A weed-finding camera hangs beneath the front of a robot's deck, looking forward and 15 degrees down, and needs shade from a high sun. The shade lies on the deck and shares the camera's two M4 bolts, which are 28 mm apart; from their line the deck ends 29 mm ahead, the middle of the lens is 51 mm ahead and 64 mm below the deck's top, other camera plates reach to 8 mm ahead at 68 mm either side of the middle, and a cable hole begins 36 mm behind. It should shake little on rough ground and stay cool, and 20 are wanted a year.

The shade must reach well past the lens but has little room beside and behind the bolts. A round disc, 146 mm across and centred 44 mm ahead of the bolts, fits: its front edge is 117 mm ahead, its rear edge 29 mm behind, and it passes the camera plates by about 4 mm. From straight ahead it shades the lens's middle when the sun is above about 46 degrees. A lower sun still gets in.

It is 2 mm aluminium 5052-H32, spun over a shallow mandrel, which is cheap tooling for 20 a year. The middle 116 mm is flat, and its rear part lies on the deck. The rim rises 5 mm, which stiffens the edge that overhangs. The dish will hold a little rain.

Two 4.5 mm holes take the camera's bolts. White powder coat reflects the heat.

The model, in CadQuery:

```python
"""Sun disc. Shades the weed camera.

The origin is the disc's middle, level with the deck's top, 44 mm ahead of the bolts; X runs forward, Z up.
DISC_X and the X of DISC_BOLTS are measured from the rear of the robot's hull.
"""

import math

import cadquery as cq

SIDES = (-1, 1)  # right, left
CLEAR = {3: 3.4, 4: 4.5, 5: 5.5, 6: 6.6, 8: 9, 10: 11, 12: 13, 16: 17}
DISC_X, DISC_D, DISC_FLAT, DISC_RISE, DISC_T, DISC_BEND = 902, 146, 116, 5, 2, 6
DISC_BOLTS = [(858, s * 14) for s in SIDES]


def disc_face():
    """The upper face of the dish, from its middle to its rim."""
    return [(0, DISC_T), (DISC_FLAT / 2, DISC_T), (DISC_D / 2, DISC_T + DISC_RISE)]


tilt = math.atan2(DISC_RISE, (DISC_D - DISC_FLAT) / 2)
lower_face = [
    (0, 0),
    (DISC_FLAT / 2 + DISC_T * math.tan(tilt / 2), 0),
    (DISC_D / 2 + DISC_T * math.sin(tilt), DISC_T + DISC_RISE - DISC_T * math.cos(tilt)),
]

disc = (
    cq.Workplane("XZ")
    .polyline(lower_face + disc_face()[::-1])
    .close()
    .revolve(360, (0, 0, 0), (0, 1, 0))
)
# The bend: its inside is on the upper face, its outside on the lower
disc = disc.edges("%CIRCLE").edges(cq.selectors.RadiusNthSelector(0)).fillet(DISC_BEND)
disc = disc.edges("<Z").fillet(DISC_BEND + DISC_T)

bolt_holes = (
    cq.Workplane("XY")
    .pushPoints([(x - DISC_X, y) for x, y in DISC_BOLTS])
    .circle(CLEAR[4] / 2)
    .extrude(DISC_T)
)

result = disc.cut(bolt_holes)
```
